Under the floor plate of a pallet truck, a lifting crank swings on two pivots. Design the piece that holds one pivot. The pivot's axis runs across the truck, 102 mm below the plate's underside. Its bearing sits in a steel sleeve, 40 mm across and 32 mm long, which is to be held at mid-length.

Taking the pivot as datum, the crank's arms pass 19 mm to each side of the sleeve's middle. A 42 mm cross tube joins them, with its centre 62 mm from the pivot on the fork side. It swings from 26° below level to 26° above. The crank pushes the pivot up with as much as 8 kN and toward the forks with 1.5 kN. The place is open to floor dirt. 400 are needed a year.

The load is mostly a push straight up into the floor plate, so a flat plate on edge suits it: 12 mm S355, laser-cut and welded to the plate above and round the sleeve. The hole is 40.2 mm, so the sleeve slips in and can be lined up before welding.

The cross tube decides the outline. At the top of its swing its surface comes within 34.7 mm of the pivot, measured level. The fork-side edge is therefore vertical and only 30 mm out, which leaves 4.7 mm. The other edge has no such neighbour and widens to 50 mm at the top, for an 80 mm weld.

Beside the hole about 24 x 12 mm of plate remains, so 8 kN gives some 27 MPa even without counting the sleeve. Rounded lower corners keep about 10 mm round the hole.

The model, in OpenSCAD:

```openscad
// Crank hanger, drawn lying flat: x points toward the forks and y up. The origin is on the floor, 148 below the pivot and 163 from it toward the forks; DECK_Z is the floor plate's underside.

$fn = 96;

PLATE = 12;
DECK_Z = 250;
BOSS = 40;
FRAME_PIVOT = [-163, 148];

CORNER_R = 28;
eps = 0.01;

// Carries the crank under the deck
module hanger() {
    y = FRAME_PIVOT[0];
    z = FRAME_PIVOT[1];

    // Angle inside the lower left corner, between the sloping side and the bottom
    corner = atan2(DECK_Z - (z - 30), -20);

    difference() {
        linear_extrude(PLATE)
            hull() {
                polygon([[y - 50, DECK_Z], [y, z], [y + 30, DECK_Z]]);
                translate([y - 30 + CORNER_R / tan(corner / 2), z - 30 + CORNER_R])
                    circle(CORNER_R);
                translate([y + 30 - CORNER_R, z - 30 + CORNER_R])
                    circle(CORNER_R);
            }
        translate([y, z, -eps])
            cylinder(d = BOSS + 0.2, h = PLATE + 2 * eps);
    }
}

hanger();
```
